A plug-in unit must lock itself into its bay and let go under a thumb. This part does the locking and returns by itself. Sizes in mm: y backward from the case's front edge, z up from its underside, depth inward from the inside of the left wall (0.8 thick).
- Held on that wall by two 2.5 rivets at y 32 and 40, z 33.4.
- Wall opening: y 0 to 11.6, z 29.2 to 32.7, going down to z 26.5 from y 2.5.
- The bay's wall is 0 to 0.7 outside the case; its slot starts at y 2.5. Engage by 1.5 or more at the widest gap, and retract flush.
- A thumb piece is moulded on the front end, pressed at y -10.5, z 34.8, with 25 N at most.
- The faceplate's edge at y -0.5 stops the arm's inner face at depth 4.55.
- A 150 N pull on the unit must hold.
- 50,000 a year, dry air.

One leaf can be spring, arm and catch together. It is 0.9 mm strip of extra-hard 301 stainless, stamped in a progressive die and tumbled.

The arm is 4.8 mm wide and grows to 7.6 mm at the root, which evens out the bending. Pressed to the stop it needs about 20 N, and the root sees 20 x 40.5 / 1.03 = 790 MPa, the first rivet hole at most 1260; the strip yields at 1330.

The catch is turned out from the lower edge by 45° at an inner radius of 3.6 mm, four thicknesses, because hard strip takes no tight bend. Its rear edge is a ramp for going in, and its front is square against a pull. It stands 2.3 mm outside the case, so 1.6 mm engages across a 0.7 mm gap. At the stop it has moved in 2.7 mm, past flush.

A pip pressed out of the leaf bears on the wall and preloads it by 0.25 mm. A 2 mm hole keys the thumb piece.

The model, in CadQuery:

```python
"""Latch spring. About its own origin, the leaf's outer face lies on x = 0."""

import math

import cadquery as cq

LEAF_T, LEAF_END, LEAF_TIP, ARM_W, ARM_Z, ROOT_W = 0.9, 44, -14.2, 4.8, 34.8, 7.6  # the leaf widens toward its root, to bend evenly
ARM_LOW, ARM_TOP = ARM_Z - ARM_W / 2, ARM_Z + ARM_W / 2
CATCH_Y, CATCH_L, CATCH_TIP, CATCH_LEG, CATCH_R, CATCH_ANGLE = 3, 8, 1.4, 3.2, 4 * LEAF_T, 45  # hard strip takes no tight, square bend
SLOT_L = CATCH_Y + CATCH_L + 0.6
RIVETS, RIVET_D, RIVET_Z = [32, 40], 2.5, ARM_TOP - ROOT_W / 2
LATCH_ROOT = RIVETS[0] - 2
LEAF = [(LEAF_TIP, ARM_LOW), (SLOT_L, ARM_LOW), (LATCH_ROOT, ARM_TOP - ROOT_W), (LEAF_END, ARM_TOP - ROOT_W), (LEAF_END, ARM_TOP), (LEAF_TIP, ARM_TOP)]
KEY_HOLE_Y, KEY_HOLE_D = -7.7, 2  # the cap's plastic runs through it
PIP_Y, PIP_D, PRELOAD = 2, 1.6, 0.25  # a pip bears on the wall and preloads the leaf

bend = (-CATCH_R, CATCH_Y, ARM_LOW)
leaf = (
    cq.Workplane("YZ")
    .polyline(LEAF).close()
    .pushPoints([(y, RIVET_Z) for y in RIVETS]).circle(RIVET_D / 2 + 0.05)
    .pushPoints([(KEY_HOLE_Y, ARM_Z)]).circle(KEY_HOLE_D / 2)
    .extrude(LEAF_T)
)

# the catch, turned out from the lower edge
catch_bend = (
    cq.Workplane("XY", origin=(0, CATCH_Y, ARM_LOW))
    .rect(LEAF_T, CATCH_L, centered=False)
    .revolve(CATCH_ANGLE, (-CATCH_R, 0, 0), (-CATCH_R, 1, 0))
)

# a ramp going in, a square front against a pull
angle = math.radians(CATCH_ANGLE)
catch = (
    cq.Workplane(cq.Plane(origin=bend, xDir=(0, 1, 0), normal=(math.cos(angle), 0, -math.sin(angle))))
    .workplane(offset=CATCH_R)
    .polyline([(0, 0), (0, -CATCH_LEG), (CATCH_TIP, -CATCH_LEG), (CATCH_L, 0)]).close()
    .extrude(LEAF_T)
)

pip = cq.Workplane("YZ", origin=(-PRELOAD, PIP_Y, ARM_Z)).circle(PIP_D / 2).extrude(LEAF_T + PRELOAD)
pip_hollow = cq.Workplane("YZ", origin=(LEAF_T - PRELOAD, PIP_Y, ARM_Z)).circle(PIP_D / 2).extrude(PRELOAD)

result = leaf.union(catch_bend).union(catch).union(pip).cut(pip_hollow)
```
